This plate carries a 50 kg fixture round a closed V rail in a dry workshop, pulled at one edge with up to 1.3 kN; 160 are needed a year. From the middle of its underside, x along the travel, it takes four wheel bushes with 20 mm spigots, 6.5 mm long, at (±45, 61.4) and (±53.5, −61.4), each clamped from above by an M14 nut on a 28 mm washer, and two oilers below by M4 screws at x = 0, y = ±41 and ±74.5. The fixture sits flat on top with four M10 screws on 160 x 100 mm and two 8 mm dowels 166 mm apart along x; on the edges, at y = ±92.5 and 11 mm up, come a drive link (+y: four M6 at x = ±45 and ±64, one 6 mm key) and a stop block (−y: two M5 at ±52.5, two 5 mm dowels at ±25).

Everything meets in this one piece, so it is a single 6061 block, 190 x 185 x 30 mm, milled, tumbled and anodised with threads and fits masked.

The fixture lies flat on top, so nuts and screw heads must sink. Counterbores of 32 mm, 23 mm deep, take the wheel nuts and leave a 7 mm floor. The bush spigots are 6.5 mm long and end 0.5 mm short of it, so the nut clamps the plate and not the spigot.

The thickness also suits the fixture's M10 threads: 20 mm of thread and its core hole leave 6 mm below.

A 6 mm groove along the link's edge takes the key, which fixes the link's height. The pull along the travel is left to friction under the four M6 screws. The M6 holes at x = ±45 and the M5 holes opposite break into the nut counterbores, but 12 mm of thread remains between groove and counterbore. The opposite edge has the same groove. A small spot on top marks the datum corner.

The model, in build123d:

```python
"""Carriage plate. Origin in the middle of its underside."""

import math
from build123d import *

PRESS_IN_ALU = 0.02
CAR_L, CAR_W, CAR_T, CAR_Z = 190, 185, 30, 39
WHEEL_Y, INNER_WHEELS, OUTER_WHEELS, ECCENTRIC = 61.4, 90, 105, 1
NUT_SINK_D, NUT_SINK = 32, 23
FIXTURE_X, FIXTURE_Y, FIXTURE_PINS, FIXTURE_PIN_D, FIXTURE_PIN_DEPTH = 160, 100, 166, 8, 12
TOP_GROOVE_W, TOP_GROOVE_H = 7, 2
MARK_AT, MARK_D = (-85, 82), 4  # spot at the datum corner
KEY = 6
KEY_Z = 50
BUSH_D = 20
LUBE_SCREWS, LUBE_SINK = (41, 74.5), 20
LINK_SCREWS = (-64, -45, 45, 64)
CAM_SCREWS = OUTER_WHEELS
CAM_PINS = 50
CAM_PIN_D = 5
CAM_PIN_L = 20
CAM_PIN_OUT = 8
FIXTURE_THREAD = 20
LINK_THREAD = 18
CAM_THREAD = 17
PITCH = {3: 0.5, 4: 0.7, 5: 0.8, 6: 1, 8: 1.25, 10: 1.5}
CLEAR = {3: 3.4, 4: 4.5, 5: 5.5, 6: 6.6, 8: 9, 10: 11}
SINK = {5: 9.5, 8: 14, 10: 18}
RUN_OUT = 2.5  # pitches of core hole under a blind thread
LEAD = 0.5  # lead-in chamfers
EDGE_BREAK = 0.3  # on cut edges that a hand meets
UP, DOWN = (Align.CENTER, Align.CENTER, Align.MIN), (Align.CENTER, Align.CENTER, Align.MAX)
FACING = {"+X": (0, 90, 0), "-X": (0, -90, 0), "+Y": (-90, 0, 0), "-Y": (90, 0, 0), "+Z": (0, 0, 0), "-Z": (180, 0, 0)}


def at(x=0, y=0, z=0, facing="+Z"):
    return Location((x, y, z), FACING[facing])


def mirrored(half):
    return [*half, *[(-x, y) for x, y in reversed(half)]]


def bore(d, depth):
    Cylinder(d / 2, depth, align=DOWN, mode=Mode.SUBTRACT)


def tapped(d, depth):
    bore(d, depth)
    bore(d - PITCH[d], depth + RUN_OUT * PITCH[d])


def lead_in(d, size=LEAD):
    Cone(d / 2, d / 2 + size, size, align=DOWN, mode=Mode.SUBTRACT)


def break_outline(plate):
    """The outer edges of its top and its underside."""
    faces = plate.faces().sort_by(Axis.Z)
    chamfer([*faces[0].outer_wire().edges(), *faces[-1].outer_wire().edges()], EDGE_BREAK)


def groove_section(width, depth):
    with BuildSketch() as section:
        Polygon(*mirrored([(width / 2, -depth), (width / 2, -EDGE_BREAK), (width / 2 + EDGE_BREAK, 0)]), align=None)
    return section.sketch


WHEELS = [(-INNER_WHEELS / 2, WHEEL_Y), (INNER_WHEELS / 2, WHEEL_Y), (-OUTER_WHEELS / 2, -WHEEL_Y), (OUTER_WHEELS / 2, -WHEEL_Y)]
BUSH_HOLES = [(x + math.copysign(ECCENTRIC, x) * (y < 0), y) for x, y in WHEELS]
FIXTURE_HOLES = [(sx * FIXTURE_X / 2, sy * FIXTURE_Y / 2) for sx in (-1, 1) for sy in (-1, 1)]
LUBE_HOLES = [(0, s * y) for s in (1, -1) for y in LUBE_SCREWS]

key_z = KEY_Z - CAR_Z
with BuildPart() as plate:
    Box(CAR_L, CAR_W, CAR_T, align=UP)
    chamfer(plate.edges().filter_by(Axis.Z), LEAD)
    break_outline(plate)
    extrude(Plane.YZ * Pos(0, CAR_T) * groove_section(TOP_GROOVE_W, TOP_GROOVE_H), amount=CAR_L / 2, both=True, mode=Mode.SUBTRACT)
    for s in (-1, 1):
        extrude(Plane.YZ * Pos(s * CAR_W / 2, key_z) * Rot(Z=-s * 90) * groove_section(KEY, KEY / 2), amount=CAR_L / 2, both=True, mode=Mode.SUBTRACT)
    with Locations((0, 0, CAR_T)):
        with Locations(*BUSH_HOLES):
            bore(BUSH_D, CAR_T)
            bore(NUT_SINK_D, NUT_SINK)
            lead_in(NUT_SINK_D, EDGE_BREAK)
        with Locations(*FIXTURE_HOLES):
            tapped(10, FIXTURE_THREAD)
            lead_in(10)
        with Locations((-FIXTURE_PINS / 2, 0), (FIXTURE_PINS / 2, 0)):
            bore(FIXTURE_PIN_D, FIXTURE_PIN_DEPTH)
        with Locations(*LUBE_HOLES):
            bore(CLEAR[4], CAR_T)
            bore(SINK[5], LUBE_SINK)
        with Locations(MARK_AT):
            Cone(0, MARK_D / 2, MARK_D / 2, align=DOWN, mode=Mode.SUBTRACT)
    with Locations(*[at(x, CAR_W / 2, key_z, "+Y") for x in LINK_SCREWS]):
        tapped(6, LINK_THREAD)
    with Locations(*[at(s * CAM_SCREWS / 2, -CAR_W / 2, key_z, "-Y") for s in (-1, 1)]):
        tapped(5, CAM_THREAD)
    with Locations(*[at(s * CAM_PINS / 2, -CAR_W / 2, key_z, "-Y") for s in (-1, 1)]):
        bore(CAM_PIN_D - PRESS_IN_ALU, CAM_PIN_L - CAM_PIN_OUT + 1)

result = plate.part
```
